Could you draw the block that lets us bolt flat side plates to a round arm tube? The tube is 19.05 mm across with a 2.4 mm wall. One plate lies on each side of the block, and the gap between them must be 24 mm, because an actuator's eye and its spacers fill the same gap further down. The plates and the tube have 3.4 mm holes on the tube's centre line, 8 mm either side of the block's middle. The plates are 38 mm long there and 30 mm wide. In the worst place the actuator pulls along the tube with 500 N, 38 mm off the tube's axis. Three per drone, 15 a year.

Two long M3 bolts through plate, block, tube and plate fix everything at once, so the block needs no threads. It is a milled piece of 6061, 30 x 24 x 24 mm, with a 19.15 mm bore and a 0.5 mm chamfer at both mouths for sliding it on.

The actuator's pull tries to twist the plates: 500 N x 38 mm over bolts 16 mm apart is about 1,190 N on each bolt, half at either end. The thinnest wall between bore and face is 2.4 mm. 594 N on 3 x 2.4 mm is 82 MPa, a third of yield even if the tube's own wall took nothing.

The 30 mm length keeps 5.3 mm of metal beyond each bolt hole and still lies within the plates. A split clamp would hold by friction only and could creep along the tube.

The model, in build123d:

```python
"""Tube block."""

from build123d import *

TUBE_PLAY = 0.1
CLEAR = {2.5: 2.9, 3: 3.4, 4: 4.5, 5: 5.5, 6: 6.6}
MILLED_LEAD_IN = 0.5
PERCH_TUBE_D = 19.05
TUBE_BLOCK, TUBE_BLOCK_BOLT = (30, 24), 8
DOWN = (Align.CENTER, Align.CENTER, Align.MAX)
X = Vector(1, 0, 0)


def opposite(x, y):
    return [(x, y), (-x, -y)]


def facing(origin, normal, x=None):
    return Location(Plane(origin, x_dir=x, z_dir=normal))


def holes(points, d, depth=None, face=Location()):
    """Holes into a face; without a depth they go right through."""
    with Locations(*[face * Pos(*point) for point in points]):
        Cylinder(d / 2, depth or 400, align=DOWN if depth else Align.CENTER, mode=Mode.SUBTRACT)


def lead_in(d, face):
    """Chamfers the mouth of a milled bore."""
    with Locations(face):
        Cone(d / 2 - MILLED_LEAD_IN, d / 2 + MILLED_LEAD_IN, 2 * MILLED_LEAD_IN, align=DOWN, mode=Mode.SUBTRACT)


def tube_block(length, width, height, bore, bolt, screw):
    """A block between two plates; the tube runs along x, and two bolts pin it along z."""
    with BuildPart() as block:
        Box(length, width, height)
        with Locations(Rot(0, 90, 0)):
            Hole(bore / 2)
        for end in (X, -X):
            lead_in(bore, facing(end * length / 2, end))
        holes(opposite(bolt, 0), CLEAR[screw])
    return block.part


result = tube_block(*TUBE_BLOCK, TUBE_BLOCK[1], PERCH_TUBE_D + TUBE_PLAY, TUBE_BLOCK_BOLT, 3)
```
